- Purpose: gives a sideways bolt something to hold inside the end of a hollow table rail.
- Datum: inner face of a steel bracket's web, at the rail's mid-height; x into the rail, z up.
- It stands on that web, which is mild steel, 4 thick and 16 wide, and is flush with one edge of it. There it touches the inside of the rail's 1.5 mm wall.
- The bolt, M6, passes through that wall at x = 15, z = 0.
- Two other bolts hold the web, at z = ±16, with 12 mm washers; keep clear of them.
- The bracket's own flanges end at x = 26. The rail slides on from that side and must not catch.
- Pull from the bolt along x: 820 N at worst.
- Damp surroundings. 40,000 a year.

A flat plate is enough: S235 strip, 4 mm thick, welds to the bracket and gives the M6 bolt four turns of thread.

The washers leave 20 mm between them. At 16 mm high the plate clears each by 2 mm. It is 24 mm long, so it ends 2 mm short of the bracket's flanges, which meet the rail first. The free corners are rounded to 2 mm.

The plate itself is weakest at the hole, with 10 x 4 mm of steel left. The direct pull there is 820 / 40 = 20 MPa. The rail's wall pulls 2.75 mm off the plate's middle, which adds at most 85 MPa of bending. The sum, 105 MPa, is under half of the yield of 235 MPa.

It is blanked, bevelled along the welded edge and tumbled, then welded from the face away from the rail's wall, so the bead can't hold the rail off. Brackets with the plate on their other edge take it turned over. Tapping and zinc flake coating follow, together with the bracket.

The bevel is at 45° and 3 mm deep, and the weld fills it. On a square edge the weld would be too weak. A fillet with 4 mm legs has a throat of 2.8 x 16 mm, and the rail's wall pulls 5.75 mm off its middle, which opens the root: 820 x 5.75 / 20.9 = 226 MPa of bending. With up to 18 MPa of direct pull that makes 244 MPa, over the yield. With the bevel, the pull is 3.25 mm off the middle of a 3 x 16 mm weld: 820 / 48 = 17 MPa, plus 820 x 3.25 / 24 = 111 MPa of bending, is 128 MPa, or 54% of the yield. The last 1 mm stays square and keeps the bead off the rail's wall.

CAD program (FreeCAD, mm):

```python
"""Lug. Drawn lying flat about z = 0, with the welded edge on x = 0; the brief's z is y here."""

import FreeCAD as App
import Part
from FreeCAD import Vector

THREAD = 6
BRACKET_T = 4
BRACKET_REACH = 30
BRACKET_LEAD = 2
LUG_W, LUG_L = 16, BRACKET_REACH - BRACKET_LEAD - BRACKET_T
CORNER_BOLT_X = 19
LUG_HOLE_X = CORNER_BOLT_X - BRACKET_T
WELD_BEVEL = 3  # at 45°, on the face away from the rail's wall; filled by the weld

profile = Part.makePolygon([
    Vector(0, -LUG_W / 2, -BRACKET_T / 2),
    Vector(LUG_L, -LUG_W / 2, -BRACKET_T / 2),
    Vector(LUG_L, -LUG_W / 2, BRACKET_T / 2),
    Vector(WELD_BEVEL, -LUG_W / 2, BRACKET_T / 2),
    Vector(0, -LUG_W / 2, BRACKET_T / 2 - WELD_BEVEL),
    Vector(0, -LUG_W / 2, -BRACKET_T / 2),
])
lug = Part.Face(profile).extrude(Vector(0, LUG_W, 0))

# upright edges at the free end
corners = [
    e for e in lug.Edges
    if e.CenterOfMass.x > LUG_L - 1e-4 and abs(e.CenterOfMass.z) < 1e-4
]
lug = lug.makeFillet(BRACKET_LEAD, corners)

hole = Part.makeCylinder(THREAD / 2, 2 * BRACKET_T, Vector(LUG_HOLE_X, 0, -BRACKET_T))  # tapped M6
result = lug.cut(hole)
Part.show(result)
```
